This link carries a robot's upper arm from the shoulder. Datum: shoulder axis = y, arm upright along z, x forward.

Shoulder reducer: face at y −102, spigot 270 mm, 21 M12 threads in three groups centred on +z and every 120°: five at radius 115, 12° apart, two at radius 88, ±8°. Elbow reducer: axis z 870, face y −138, spigot 190 mm, 15 M10 in three groups from −z: four at radius 80, 15° apart, one at radius 58.

Motors sweep out to y −150, 160 to 330 mm from the elbow axis, and the screw heads of cable brackets beside them to −157; a further bracket sweeps out to −121, as far as 480 mm. A 50 mm pin, 153 mm from that axis, must stop 36° either side of the shoulder's direction: 25 kN, 80 in a crash. Buffers (15 kN) meet it at x −153, y −170, z 220 and x 84, y −82, z 195. Outside, harness plates need M6 pairs 90 mm apart at z 235 and 520.

Shoulder peak 7.6 kN m. 500 yearly.

The link must step round the sweeping motors, stay stiff in bending and twist, and carry lugs in several places. A hollow sand casting in iron does all of that in one piece. Its section is a closed box about 210 mm wide with 10 mm walls. The inner face moves outward from y −103 at the shoulder to −177 below the elbow, then returns to the hub. Even if the whole 7.6 kN m reached the thinnest hollow section, about 90 mm deep, it would see only some 26 MPa.

Where the reducer screws pass, the metal is 40 mm thick at the shoulder and 48 mm at the elbow, with counterbored holes from outside. Two round openings in the inner face, 72 and 62 mm, support the core and let the sand out. A shoulder 130 mm wide below the elbow hub offers the pin a flank on each side; a lug and a rib meet the buffers. Both faces and their spigot seats are milled, and raised pads take the harness plates.

The part in build123d (millimetres):

```python
"""Lower arm."""

from functools import cache
from math import acos, atan2, cos, degrees, hypot, pi, radians, sin, tan
from typing import NamedTuple
from build123d import *

SHOULDER_X, SHOULDER_Z = 145, 540
ARM_L = 870
RANGE = {"S": (-180, 180), "L": (-90, 135), "U": (-80, 206), "R": (-360, 360), "B": (-125, 125), "T": (-360, 360)}
OVERTRAVEL = 1  # degrees from the end of a range to the buffer, on S (turret), L (shoulder) and U (elbow)
DRAFT = 1
STOCK = 3  # on the machined faces of castings
PILOT_PLAY = 0.04  # off the diameter of a spigot
WIDE_PILOT_PLAY = 0.12  # the same, where a large spigot or its seat is milled
MILLED_PLAY = WIDE_PILOT_PLAY - PILOT_PLAY  # on a milled seat whose spigot is a bought unit's
BACKLASH = 0.03  # off the thickness of each tooth, whose flanks are ground to ISO 1328 grade 5 after hardening
R_1_8, R_1_4, R_3_8 = 9.728, 13.157, 16.662  # ISO 7 taper pipe threads; ISO 228 has the same sizes
PITCH = {3: 0.5, 4: 0.7, 5: 0.8, 6: 1, 8: 1.25, 10: 1.5, 12: 1.75, 20: 2.5, R_1_8: 0.907, R_1_4: 1.337, R_3_8: 1.337}
TAP_DRILL = {3: 2.5, 4: 3.3, 5: 4.2, 6: 5, 8: 6.8, 10: 8.5, 12: 10.2, 20: 17.5, R_1_8: 8.8, R_1_4: 11.8, R_3_8: 15.25}
CLEARANCE = {3: 3.4, 4: 4.5, 5: 5.5, 6: 6.6, 8: 9, 10: 11, 12: 13.5, 20: 22}
COUNTERBORE = {4: 8, 5: 10, 6: 11, 8: 14.5, 10: 17.5, 12: 20, 20: 40}
CUT = Mode.SUBTRACT


def point(side, level, at=(0, 0)):
    a, b = at
    return Vector(*{"X": (level, a, b), "Y": (a, level, b), "Z": (a, b, level)}[side[-1]])


def sense(side):
    return -1 if side[0] == "-" else 1


def on(side, level=0, at=(0, 0), turn=0):
    """A place on that side, with its z pointing out."""
    return Plane(point(side, level, at), point(side, 0, (1, 0)), point(side, sense(side))).location * Rot(0, 0, turn)


def polar(radius, angle, at=(0, 0)):
    return at[0] + radius * cos(radians(angle)), at[1] + radius * sin(radians(angle))


def bolt_circle(pcd, count, first=0, at=(0, 0)):
    return [polar(pcd / 2, first + 360 * k / count, at) for k in range(count)]


def bolt_groups(first, rows, at=(0, 0)):
    """Three groups of screws, one on each post of a reducer's carrier. rows: (radius, angles)."""
    return [polar(radius, first + 120 * k + a, at) for k in range(3) for radius, angles in rows for a in angles]


def rect(a0, a1, b0, b1, r=0):
    return [(a0 + r, b0 + r, r), (a1 - r, b0 + r, r), (a1 - r, b1 - r, r), (a0 + r, b1 - r, r)]


def centred(width, height, r=0, at=(0, 0)):
    return rect(at[0] - width / 2, at[0] + width / 2, at[1] - height / 2, at[1] + height / 2, r)


def disc(d, at=(0, 0)):
    return [(*at, d / 2)]


def rounded(corners):
    """The outline through corners (a, b, radius of the rounding)."""
    arcs = []
    for before, (a, b, r), after in zip(corners[-1:] + corners, corners, corners[1:] + corners[:1]):
        into, out = atan2(b - before[1], a - before[0]), atan2(after[1] - b, after[0] - a)
        bend = (out - into + pi) % (2 * pi) - pi
        r = r if bend > 0 else -r
        arcs.append((*polar(r / cos(bend / 2), degrees(into + bend / 2) + 90, (a, b)), r))
    return arcs


def corners_of(outline, inset=0):
    """For each arc: start, middle, end, centre and radius."""
    arcs = [(a, b, r - inset) for a, b, r in outline]
    normals = [degrees(atan2(q[1] - p[1], q[0] - p[0]) - acos((p[2] - q[2]) / hypot(q[0] - p[0], q[1] - p[1]))) for p, q in zip(arcs, arcs[1:] + arcs[:1])]
    out = []
    for (a, b, r), into, away in zip(arcs, normals[-1:] + normals, normals):
        sweep = (away - into) % 360 if r > 0 else -((into - away) % 360)
        out.append((*(polar(r, into + sweep * f, (a, b)) for f in (0, 0.5, 1)), (a, b), r))
    return out


def wire(side, level, outline, inset=0):
    if len(outline) == 1:
        return Wire.make_circle(outline[0][2] - inset, Plane(on(side, level, outline[0][:2])))
    arcs, edges = corners_of(outline, inset), []
    for (start, middle, end, _, r), following in zip(arcs, arcs[1:] + arcs[:1]):
        if r:
            edges.append(Edge.make_three_point_arc(*(point(side, level, p) for p in (start, middle, end))))
        edges.append(Edge.make_line(point(side, level, end), point(side, level, following[0])))
    return Wire(edges)


def prism(side, outline, start, end):
    return Solid.extrude(Face(wire(side, start, outline)), point(side, end - start))


def drafted(side, outline, start, end, parting, edge=0, draft=DRAFT):
    """A cast block, widest at the parting, its far edges rounded."""
    widest = min(max(parting, start), end)
    block = Solid.make_loft([wire(side, v, outline, abs(v - widest) * tan(radians(draft))) for v in sorted({start, widest, end})], ruled=True)
    far = [v for v in (start, end) if v != widest]
    rims = [e for e in block.edges() if any(all(abs(p.dot(point(side, 1)) - v) < 1e-4 for p in (e @ 0, e @ 1)) for v in far)]
    return block.fillet(edge, rims) if edge else block


def revolved(side, profile, at=(0, 0)):
    """profile: corners (radius, level) or (radius, level, rounding) about the axis through at."""
    corners = [(*p, 0)[:3] for p in profile]
    area = sum(p[0] * q[1] - q[0] * p[1] for p, q in zip(corners, corners[1:] + corners[:1]))
    section = Face(wire("Y", 0, rounded(corners if area > 0 else corners[::-1])))
    return Solid.revolve(section, 360, Axis.Z).moved(on(side[-1], 0, at))


def pad(side, outline, start, end, edge=0, mode=Mode.ADD):
    """Extrudes an outline from start to end; edge rounds the rim at the end."""
    block = prism(side, outline, start, end)
    if edge:
        block = block.fillet(edge, [e for e in block.edges() if all(abs(p.dot(point(side, 1)) - end) < 1e-4 for p in (e @ 0, e @ 1))])
    add(block, mode=mode)


def boss(side, d, start, end, at=(0, 0), edge=0, mode=Mode.ADD):
    pad(side, disc(d, at), start, end, edge, mode)


class Holes(NamedTuple):
    """Drilled holes from the face at level. kind: through, blind, reamed, tapped (blind) or threaded (through)."""
    side: str
    level: float
    points: list
    d: float
    depth: float
    kind: str = "through"
    head: tuple = ()  # counterbore: diameter, depth
    above: float = 0  # metal that stands above the face
    sink: float = 0  # diameter of a 90 degree countersink
    tip: float = 140  # angle of the drill's point
    beyond: float = 1  # how much deeper than the reamer the drill goes

    @property
    def drill(self):
        return TAP_DRILL[self.d] if self.kind in ("tapped", "threaded") else self.d - 0.2 if self.kind == "reamed" else self.d

    @property
    def drilled(self):
        return self.depth + (3 * PITCH[self.d] if self.kind == "tapped" else self.beyond if self.kind == "reamed" else 0)

    def solids(self):
        r, top = self.d / 2, self.above + 0.5
        mouth = [(r, top)]
        if self.head:
            mouth = [(self.head[0] / 2, top), (self.head[0] / 2, -self.head[1]), (r, -self.head[1])]
        elif self.sink:
            mouth = [(self.sink / 2 + top, top), (r, r - self.sink / 2)]
        floor = [(r, -self.depth), (0, -self.depth)]
        if self.kind in ("blind", "tapped", "reamed"):
            step = [(self.drill / 2, -self.depth), (self.drill / 2, -self.drilled)] if self.drilled > self.depth else []
            floor = [(r, -self.depth), *step, (0, -self.drilled - self.drill / 2 / tan(radians(self.tip / 2)))]
        hole = revolved("Z", [(0, top), *mouth, *floor])
        return [hole.moved(on(self.side, self.level, p)) for p in self.points]

    def seats(self, lift=0):
        """Where the heads of the screws bear."""
        return [on(self.side, self.level, p) * Pos(0, 0, lift - (self.head[1] if self.head else 0)) for p in self.points]

    def threads(self):
        ends = (self.level, self.level - sense(self.side) * self.depth)
        return [{"male": False, "d": self.d, "pitch": PITCH[self.d], "from": tuple(point(self.side, ends[0], p)), "to": tuple(point(self.side, ends[1], p))} for p in self.points]


def clearance(side, level, points, screw, depth, sunk=0, above=0):
    return Holes(side, level, points, CLEARANCE[screw], depth, "through", (COUNTERBORE[screw], sunk) if sunk else (), above)


def tapped(side, level, points, screw, depth):
    return Holes(side, level, points, screw, depth, "tapped")


class Round(NamedTuple):
    """A round cut from top down to floor. kind: face, pocket, seat (a fit), spot (spot face), groove or back (the rear of a flange)."""
    side: str
    floor: float
    top: float
    d: float
    at: tuple = (0, 0)
    kind: str = "pocket"
    cored: float = 0  # the hole that is there before
    island: float = 0  # a spigot that stays
    lead: float = 0

    def solids(self):
        r, depth, inner = self.d / 2, abs(self.top - self.floor), self.island / 2
        mouth = [(r, depth - self.lead), (r + self.lead, depth)] if self.lead else [(r, depth)]
        return [revolved("Z", [(inner, 0), (r, 0), *mouth, (inner, depth)]).moved(on(self.side, self.floor, self.at))]


def facing(side, level, d, at=(0, 0), cored=0, stock=STOCK + 2):
    return Round(side, level, level + sense(side) * stock, d, at, "face", cored)


def seat(side, floor, top, d, at=(0, 0), cored=0, lead=0):
    return Round(side, floor, top, d, at, "seat", cored, lead=lead)


class Slot(NamedTuple):
    """A straight cut with round ends, from top down to floor."""
    side: str
    floor: float
    top: float
    start: tuple
    end: tuple
    width: float
    closed_fit: bool = False  # it is finished all round

    def solids(self):
        return [prism(self.side, [(*self.start, self.width / 2), (*self.end, self.width / 2)], self.floor, self.top)]


def machine(*cuts):
    """Takes the cuts off the piece that is being built."""
    for cut in cuts:
        add(cut.solids(), mode=CUT)


class Teeth(NamedTuple):
    module: float
    count: int
    start: float = 0
    end: float = 0
    thinned: float = BACKLASH

    @property
    def tip(self):
        return self.module * (self.count + 2)


class Reducer(NamedTuple):
    """A cycloidal reducer with its main bearing. The case's mounting face is z = 0 and the output points to +z."""
    case: list  # outside of the case (radius, z)
    race: list  # where case and output meet (radius, z)
    output: list  # the rest of the output's section
    case_holes: Holes
    output_holes: Holes
    ratio: int  # turns of the input or the cranks for one of the output
    spur: Teeth = None
    pinion: int = 0  # teeth of the gear that drives the cranks
    posts: float = 0  # direction of the first post of the carrier
    crank_d: float = 0
    dowel: Holes = None  # in the output's face
    drain: Holes = None  # in the case's skirt

    @property
    def face(self):
        return max(z for _, z in self.output)

    def cranks(self):
        return bolt_circle(self.spur.module * (self.spur.count + self.pinion), 3, self.posts + 60)


L_POSTS, U_POSTS = 90, 270
L_BOLTS = [(115, (-24, -12, 0, 12, 24)), (88, (-8, 8))]
U_BOLTS = [(80, (-22.5, -7.5, 7.5, 22.5)), (58, (0,))]
L_REDUCER = Reducer([(130, -49), (130, -15), (134.98, -15), (134.98, 0), (162.5, 0), (162.5, 20), (140, 20), (140, 36)],
                    [(134.98, 36), (134.98, 12), (120, 12), (120, -38), (124, -38), (124, -49)], [(28, -49), (28, 45), (134.98, 45)],
                    clearance("+Z", 20, bolt_circle(300, 16, 11.25), 12, 21), tapped("+Z", 45, bolt_groups(L_POSTS, L_BOLTS), 12, 21),
                    40, Teeth(1.5, 76, 22, 40), 20, L_POSTS, 40)
U_REDUCER = Reducer([(95, -32), (95, -14), (99.98, -14), (99.98, 0), (125, 0), (125, 16), (103, 16), (103, 32)],
                    [(94.98, 32), (94.98, 22), (85, 22), (85, 13), (69.6, 13), (69.6, -9), (85, -9), (85, -22), (89, -22), (89, -32)], [(18, -32), (18, 54), (94.98, 54)],
                    clearance("+Z", 16, bolt_circle(228, 12, 15), 10, 17), tapped("+Z", 54, bolt_groups(U_POSTS, U_BOLTS), 10, 18),
                    40, Teeth(1.25, 64, 31, 45), 16, U_POSTS, 28)


def home_hole(side, level, at, depth=8):
    """One of the two holes beside a joint that stand in line at its zero, where the two pins of a gauge bridge them."""
    return Holes(side, level, [at], 6, depth, "reamed", above=1, tip=118, beyond=0)


GREASE_PLUG_L = 8


def grease_port(side, level, points, thread, depth):
    """A spot-faced taper port and the passage behind it."""
    spots = [Round(side, level, level + sense(side) * 12, round(thread) + 9, p, "spot") for p in points]
    return [*spots, Holes(side, level, points, 6, depth), tapped(side, level, points, thread, GREASE_PLUG_L + 2)]


L_CASE_Y = -57
PAD_X = (-72, 138)
TRAY_Z = 338
BRACKET_T = 5
L_STOPS, L_BUFFER_H = (RANGE["L"][0] - OVERTRAVEL, RANGE["L"][1] + OVERTRAVEL), 40
REAR_BUFFER, REAR_BUFFER_TOP = (PAD_X[0], -170), TRAY_Z + BRACKET_T + L_BUFFER_H
STOP_RIB_X, STOP_RIB_Z, FRONT_BUFFER_Y = 84, 195, -82
ARM_WALL = 10
ARM_SEAT = L_CASE_Y - L_REDUCER.face
ARM_FLOOR = -142
U_CASE_Y = -84
ELBOW_SEAT = U_CASE_Y - U_REDUCER.face
ELBOW_RIM, ELBOW_FLOOR = -120, -186
ELBOW = (0, ARM_L)
SHOULDER_HUB_R, ELBOW_HUB_R = 165, 121
ARM_ROWS = [(20, -206, -103, 158, 14), (70, -220, -103, 149, 17), (120, -236, -103, 137, 22), (190, -239, -102, 120, 30), (270, -241, -104, 107, 36), (340, -250, -114, 105, 38),
            (420, -265, -131, 105, 38), (500, -272, -151, 105, 38), (570, -272, -167, 105, 36), (640, -272, -177, 105, 32), (700, -270, -177, 108, 28),
            (760, -252, -162, 113, 22), (815, -220, -140, 116, 16), (865, -191, -130, 116, 12)]
ARM_HOLLOW = (168, 738)
ARM_BAND = [(436, -250, -140, 100, 38), (450, -250, -133, 102, 34), (472, -250, -138, 102, 34), (484, -250, -152, 100, 38)]  # a swell across the inner face, between the openings
RIM_BOSSES, RIM_Y = [polar(148, 270 + a) for a in (-55, 0, 55)], -212  # tapped, round the shoulder's well
ARM_OPENINGS = [(314, 72), (595, 62)]  # z, diameter
PLATE_SEATS = [(235, -250), (520, -280)]  # z, y of the pads under the harness plates
PLATE_SCREW_SPAN = 90
STOP_LUG_X = (REAR_BUFFER[0] - SHOULDER_X) * cos(radians(L_STOPS[0])) - (REAR_BUFFER_TOP - SHOULDER_Z) * sin(radians(L_STOPS[0]))  # the face that lands on the rear buffer
ARM_LUGS = [(STOP_LUG_X + 14, 214, -190, -150), (125, 196, -140, -104), (-120, 690, -232, -196), (122, 690, -232, -196)]  # x, z, from y, to y
U_STOP_R = 153
U_BUFFER_D = 50
U_STOP_FLANK = U_STOP_R * sin(radians(180 - (RANGE["U"][1] - RANGE["U"][0]) / 2 - OVERTRAVEL)) - U_BUFFER_D / 2
ARM_HOMES = [home_hole("+X", SHOULDER_HUB_R, (-122, 0)), home_hole("-X", -ELBOW_HUB_R, (-155, ARM_L))]  # of L and U
ARM_CLAMPS = Holes("+Y", -100, [(x, z) for x, z, *_ in ARM_LUGS], 9, 135)
ARM_BOLTS = clearance("-Y", ARM_FLOOR, bolt_groups(L_POSTS, L_BOLTS), 12, 42, sunk=8)
ELBOW_BOLTS = clearance("-Y", ELBOW_FLOOR, bolt_groups(U_POSTS, U_BOLTS, ELBOW), 10, 50, sunk=12)
ARM_SINKS = [Holes("+Y", y, bolts.points[::2], 16, 7, "blind", tip=118) for y, bolts in ((ARM_SEAT, ARM_BOLTS), (ELBOW_SEAT, ELBOW_BOLTS))]  # for the heads of the fixture's screws
ARM_PORTS = [(ARM_FLOOR, (0, -55), 42), (ELBOW_FLOOR, (0, ARM_L + 62), 50)]  # face, place, depth
ARM_CUTS = [
    facing("+Y", ARM_SEAT + 4, 336), seat("+Y", ARM_SEAT, ARM_SEAT + 4, 270 + MILLED_PLAY, lead=1),
    facing("+Y", ELBOW_RIM, 248, ELBOW, cored=170), seat("+Y", ELBOW_SEAT, ELBOW_RIM, 190 + MILLED_PLAY, ELBOW, lead=1),
    Round("-Y", ARM_FLOOR, ARM_FLOOR - STOCK - 1, 262, kind="face"), Round("-Y", ELBOW_FLOOR, ELBOW_FLOOR - STOCK - 1, 192, ELBOW, "face"), ARM_BOLTS, ELBOW_BOLTS,
    *(cut for level, at, depth in ARM_PORTS for cut in grease_port("-Y", level, [at], R_1_4, depth)[1:]),
    *(Slot("-Y", y, y - STOCK - 2, (-85, z), (85, z), 40) for z, y in PLATE_SEATS),
    *(tapped("-Y", y, [(-PLATE_SCREW_SPAN / 2, z), (PLATE_SCREW_SPAN / 2, z)], 6, 11) for z, y in PLATE_SEATS), ARM_CLAMPS]
RIM_TAPS = tapped("-Y", RIM_Y - 0.5, RIM_BOSSES, 8, 16)
PULLER_TAPS = tapped("-Y", ELBOW_FLOOR, bolt_groups(U_POSTS, [(84, (38,))], ELBOW), 8, 16)  # for a puller, one beside each group of the elbow's screws


def arm_loft(rows, wall=0):
    """Box sections whose flat faces fall away from the parting."""
    def section(z, outer, inner, half, r):
        outer, inner, half, r, lean = outer + wall, inner - wall, half - wall, max(r - wall, 8), half * tan(radians(1.5))
        return wire("Z", z, rounded([(-half, outer + lean, r), (0, outer, 300), (half, outer + lean, r), (half, inner - lean, r), (0, inner, 300), (-half, inner - lean, r)]))
    return Solid.make_loft([section(*row) for row in rows])


@cache
def arm_body():
    with BuildPart() as arm:
        add(arm_loft(ARM_ROWS))
        add(arm_loft(ARM_BAND))
        add(revolved("Y", [(0, ARM_SEAT + 4 + STOCK), (SHOULDER_HUB_R, ARM_SEAT + 4 + STOCK), (SHOULDER_HUB_R, -212, 8), (0, -216)]))
        add(revolved("Y", [(0, ELBOW_RIM + STOCK), (ELBOW_HUB_R, ELBOW_RIM + STOCK), (ELBOW_HUB_R, ELBOW_FLOOR - STOCK - 1, 5), (0, ELBOW_FLOOR - STOCK - 5)], ELBOW))
        add(revolved("Y", [(0, -121), (118, -121), (144, -125, 4), (176, -184), (0, -184)], ELBOW) & prism("Z", centred(2 * U_STOP_FLANK, 600), 0, ARM_L - 60))  # the elbow's stop
        add(drafted("X", rect(-112, FRONT_BUFFER_Y + 18, STOP_RIB_Z - 19, STOP_RIB_Z + 19, 5), -STOP_RIB_X, STOP_RIB_X, 0, edge=2)
            & prism("Z", [(-100, -120, 0), (100, -120, 0), (100, -50, 0), (20, -50, 0), (-100, -116, 0)], 0, ARM_L))  # the shoulder's stop rib
        for z, y in PLATE_SEATS:
            add(drafted("X", rect(y - STOCK - 1, y + 20, z - 12, z + 12, 4), -60, 60, 0))
        for x, z, start, end in ARM_LUGS:
            reach = (0, x + 14) if x > 0 else (x - 14, 0)
            add(drafted("X", rect(start - 1, end + 1, z - 20, z + 20, 8), *reach, 0, edge=4) - prism("Z", centred(170, 600), 0, ARM_L))
    return arm.part


@cache
def arm_room():
    with BuildPart() as room:
        add(arm_loft(ARM_ROWS[2:-2], ARM_WALL) & prism("Z", centred(400, 800), *ARM_HOLLOW))
        for z, d in ARM_OPENINGS:
            boss("Y", d, -200, -80, (0, z))
    return room.part


def arm_recesses():
    """The wells round the screws at both ends, and the hollow for the elbow's reducer."""
    return [revolved("Y", [(0, ARM_FLOOR - STOCK), (138, ARM_FLOOR - STOCK, 5), (143, -290), (0, -290)])
            - [drafted("Y", disc(28, at), RIM_Y, ARM_FLOOR, 0, edge=2, draft=1.5) for at in RIM_BOSSES],
            revolved("Y", [(0, ELBOW_FLOOR - STOCK), (101, ELBOW_FLOOR - STOCK, 4), (106, -290), (0, -290)], ELBOW),
            revolved("Y", [(0, ELBOW_SEAT + STOCK), (91, ELBOW_SEAT + STOCK, 4), (92, -110), (0, -110)], ELBOW)]


with BuildPart() as arm:
    add(arm_body())
    add(arm_room(), mode=CUT)
    add(arm_recesses(), mode=CUT)
    machine(*ARM_CUTS, *ARM_SINKS, *ARM_HOMES, RIM_TAPS, PULLER_TAPS)

result = arm.part
```
